- Holds the condenser lens of a microscope lamp and joins the lamp to its port.
- Datum: the port's outer end face; distances run toward the LED.
- Port: a 12 mm bore, 14 mm deep, with an 8.5 mm light opening behind it. A set screw in its side, 5.5 mm from the datum, grips this part.
- Condenser: 15 mm across, 2 mm edge. It bulges 4 mm toward the port, within 12.6 mm diameter, and 0.5 mm toward the LED.
- Heat sink: female M18 x 0.5 thread, 6 mm deep. The LED's dome ends 5.2 mm inside its front face and must stand 4.7 mm from the condenser.
- About 1 W of heat to help carry off.
- 3,000 a year.

Aluminium 6061 takes some of the LED's heat away from the sink, and black anodising keeps reflections out of the beam. Every feature is round, so the barrel is only turned.

A spigot 11.95 mm across and 12 mm long enters the port and stops 2 mm short of its floor, so the shoulder seats. Its bore is 8.5 mm, the same as the port's opening, and the wall of 1.7 mm bears the set screw.

The condenser goes in from the LED's end, into a 15.06 mm seat with room for cement. Its shoulder is at 10.5 mm. A 13 mm bore in front of it clears the 4 mm bulge.

The sink seats at 12.5 mm, which puts the LED's dome at 17.7 mm, 4.7 mm from the glass. The M18 stud ends at 17.5 mm, just short of the dome's tip. Its thinnest wall, at the thread relief, is 1.1 mm.

CAD program (CadQuery, mm):

```python
"""Lamp barrel."""

import cadquery as cq

PLAY = 0.05
EDGE = 0.3
CEMENT = 0.06  # a seat is this much wider than its glass

M18F = (18, 0.5)
BARREL_L = 12.5
LAMP_SPIGOT = 12
CONDENSER_D = 15
CONDENSER_SEAT = 10.5

d, pitch = M18F
length = 5
relief = max(1, round(1.3 * pitch, 1))
relief_d = round(d - 1.6 * pitch, 1)
seat_d = CONDENSER_D + CEMENT
seat_l = BARREL_L + length - CONDENSER_SEAT

# spigot, barrel and a male thread, relieved at its shoulder
body = (
    cq.Workplane("XY", origin=(0, 0, -12))
    .circle((LAMP_SPIGOT - PLAY) / 2).extrude(12)
    .faces(">Z").workplane().circle(20.5 / 2).extrude(BARREL_L)
    .faces(">Z").workplane().circle(relief_d / 2).extrude(relief)
    .faces(">Z").workplane().circle(d / 2).extrude(length - relief)
)
body = body.edges(cq.selectors.RadiusNthSelector(-2)).chamfer(0.7 * pitch)
body = body.edges(cq.selectors.RadiusNthSelector(-1)).chamfer(EDGE)

# condenser seat, middle bore and through bore, each with its mouth broken
body = (
    body
    .faces(">Z").workplane().cskHole(seat_d, seat_d + 2 * EDGE, 90, depth=seat_l)
    .faces(">Z").workplane(offset=-seat_l).cskHole(13, 13 + 2 * EDGE, 90, depth=7)
    .faces(">Z").workplane(offset=-seat_l - 7).cskHole(8.5, 8.5 + 2 * EDGE, 90)
)

result = body.faces("<Z").edges().chamfer(EDGE)
```
